Design the top shell of an earthed bench console, one a year, for dry indoor use. Datum: x from mid-width, v up the slope from the front edge, which is 132 mm above the bench.

The side walls' outer faces are 685 mm apart. The shell's top rises at 20° to 480 mm back, then runs level to 502.

It carries:
- a 7 kg belt frame, M5 at x -201 and 89, v 250 and 274
- drives, M4 at x -172 and 60, v 34 and 120
- link units, M4 at x 212 and 299, v 121 and 207
- rails, M4 at x -79 and -33, v 77, and x 209 and 299, v 325

Cable bundles with plugs pass at x -122 and 10, v 77, and x 212 and 299, v 236. Grommets for 25 mm holes sit at x -250.5 and 138.5, v 333; one for 6 mm at x -5. Two spare 5 mm holes go at x ±286, v 493. An M4 earth stud stands on the front flange at x 190, 14 mm back from the front wall's face.

Two hat-section stiffeners, 660 mm long and 56 wide, are spot welded under the slope at v 164 and 410.

The floor, 11.5 mm above the bench, and the rear panel are screwed on with M4 at x ±115. All screws are driven from outside.

One sheet can form the front wall, slope, ridge and both panel flanges, so the deck is a single 1.5 mm DC01 blank, laser cut and folded four times at 2 mm inside radius. That leaves no seam across the visible face.

The first and last folds make 22 mm flanges. They stiffen the long edges and give the floor and rear panel something to screw to, 14 mm in from the outer corner.

A thread cut in 1.5 mm sheet would have only two turns of M4, and nobody can hold a nut inside. The screw holes are therefore sized for clinch nuts: 5.4 mm for M4, 6.4 mm for M5.

The four cable holes are 40 mm, wide enough to pass a bundle with its plugs. The grommets get 25 and 6 mm. A 4 mm hole in the front flange takes an earth stud. Every hole is cut in the flat, before folding.

The model, in FreeCAD:

```python
"""Deck: x from mid-width, y level to the rear from the front wall's face, z up from the bench; on_deck takes the brief's x and v."""

import math
import FreeCAD as App
import Part
from FreeCAD import Vector

CLINCH = {4: (5.4, 7.9), 5: (6.4, 8.7)}  # clinch nuts: shank, body
WIDTH, DEPTH, FRONT_Z, SLOPE, SLOPE_RUN = 685, 502, 132, 20, 480
SHEET, BEND_R = 1.5, 2
FOOT_H = 10
SILL_Z = FOOT_H + SHEET
RISE = math.tan(math.radians(SLOPE))
TOP_Z = FRONT_Z + SLOPE_RUN * RISE
RETURN = 22
RIG_X = -56  # middle of the belt, the drives and the spare rail
ROW_V, CABLE_HOLE, CABLE_HOLE_X = 77, 40, 66
DRIVE_X = 116
LINK_XS, LINK_V, LINK_HOLE_V = (212, 299), 164, 236
CONTROLLER_X, CONTROLLER_V = 254, 325
GROMMET_V, CELL_LEAD_X = 333, -5
GROMMET, SMALL_GROMMET = (25, 19, 31, 2), (6, 4, 9, 1.5)  # hole, bore, flange and its thickness; the large one passes a 14-way plug
SPARE_HOLE, SPARE_HOLE_X, SPARE_HOLE_V = 5, 286, 493
SEAM_SCREW_XS, SEAM_SCREW_IN = (-115, 115), 14  # along the front and rear flanges, and in from the outer corner
FRONT_SCREWS = [(x, SEAM_SCREW_IN) for x in SEAM_SCREW_XS]
TOP_SCREWS = [(x, TOP_Z - SEAM_SCREW_IN) for x in SEAM_SCREW_XS]
RAIL_SCREW_X = 23
CONTROLLER_RAIL_SCREWS = (-45, 45)
CENTRES = 389
AXIS_XS = (RIG_X - CENTRES / 2, RIG_X + CENTRES / 2)
BASE_SCREWS = [(RIG_X + dx, v) for dx in (-145, 145) for v in (250, 274)]
UNIT_SCREW_Y = 43
SILL_EARTH_AT = (190, 14)
DECK = App.Placement(Vector(0, 0, FRONT_Z), App.Rotation(Vector(1, 0, 0), SLOPE))


def on_deck(x, v, h=0):
    return DECK.multVec(Vector(x, v, h))


def bent_line(corners, radius):
    """Edges through the corners, each corner rounded to the radius."""
    edges = []
    start = corners[0]
    for before, corner, after in zip(corners, corners[1:], corners[2:]):
        back = (before - corner).normalize()
        ahead = (after - corner).normalize()
        half = back.getAngle(ahead) / 2
        run = radius / math.tan(half)
        middle = corner + (back + ahead).normalize() * (radius / math.sin(half) - radius)
        arc_start, arc_end = corner + back * run, corner + ahead * run
        edges.append(Part.LineSegment(start, arc_start).toShape())
        edges.append(Part.Arc(arc_start, middle, arc_end).toShape())
        start = arc_end
    edges.append(Part.LineSegment(start, corners[-1]).toShape())
    return edges


def bent_section(outside, inside):
    """The section of a bent sheet, from the corners of its outside and inside."""
    return Part.Face(Part.Wire([
        *bent_line(outside, BEND_R + SHEET),
        Part.LineSegment(outside[-1], inside[-1]).toShape(),
        *bent_line(inside[::-1], BEND_R),
        Part.LineSegment(inside[0], outside[0]).toShape(),
    ]))


def hole(d, point, normal):
    """Cutter through the sheet, from a point on its surface and the normal there."""
    return Part.makeCylinder(d / 2, SHEET + 2, point - normal * (SHEET + 1), normal)


UNIT_SPOTS = [(RIG_X + s * DRIVE_X, ROW_V) for s in (-1, 1)] + [(x, LINK_V) for x in LINK_XS]
UNIT_SCREWS = [(x, v + s * UNIT_SCREW_Y) for x, v in UNIT_SPOTS for s in (-1, 1)]
RAIL_SCREWS = [(RIG_X + s * RAIL_SCREW_X, ROW_V) for s in (-1, 1)] + [(CONTROLLER_X + x, CONTROLLER_V) for x in CONTROLLER_RAIL_SCREWS]
CABLE_HOLES = [(RIG_X + s * CABLE_HOLE_X, ROW_V) for s in (-1, 1)] + [(x, LINK_HOLE_V) for x in LINK_XS]
GROMMETS = [(x, GROMMET_V) for x in AXIS_XS]
DECK_HOLES = [
    (CLINCH[4][0], UNIT_SCREWS + RAIL_SCREWS),
    (CLINCH[5][0], BASE_SCREWS),
    (CABLE_HOLE, CABLE_HOLES),
    (GROMMET[0], GROMMETS),
    (SMALL_GROMMET[0], [(CELL_LEAD_X, GROMMET_V)]),
    (SPARE_HOLE, [(s * SPARE_HOLE_X, SPARE_HOLE_V) for s in (-1, 1)]),
]


def deck_line(inset):
    """Corners of the deck's section at its left end, inset from its outside."""
    front = FRONT_Z - inset / math.cos(math.radians(SLOPE)) + inset * RISE
    knee = SLOPE_RUN + inset * math.tan(math.radians(SLOPE / 2))
    corners = [(RETURN, SILL_Z + inset), (inset, SILL_Z + inset), (inset, front), (knee, TOP_Z - inset), (DEPTH - inset, TOP_Z - inset), (DEPTH - inset, TOP_Z - RETURN)]
    return [Vector(-WIDTH / 2, y, z) for y, z in corners]


deck = bent_section(deck_line(0), deck_line(SHEET)).extrude(Vector(WIDTH, 0, 0))

up, rear = Vector(0, 0, 1), Vector(0, 1, 0)
deck_normal = DECK.Rotation.multVec(up)
holes = [hole(d, on_deck(x, v), deck_normal) for d, spots in DECK_HOLES for x, v in spots]
holes += [hole(CLINCH[4][0], Vector(x, y, SILL_Z + SHEET), up) for x, y in FRONT_SCREWS]
holes += [hole(CLINCH[4][0], Vector(x, DEPTH, z), rear) for x, z in TOP_SCREWS]
holes.append(hole(4, Vector(*SILL_EARTH_AT, SILL_Z + SHEET), up))  # clinch stud M4

result = deck.cut(holes)
Part.show(result)
```
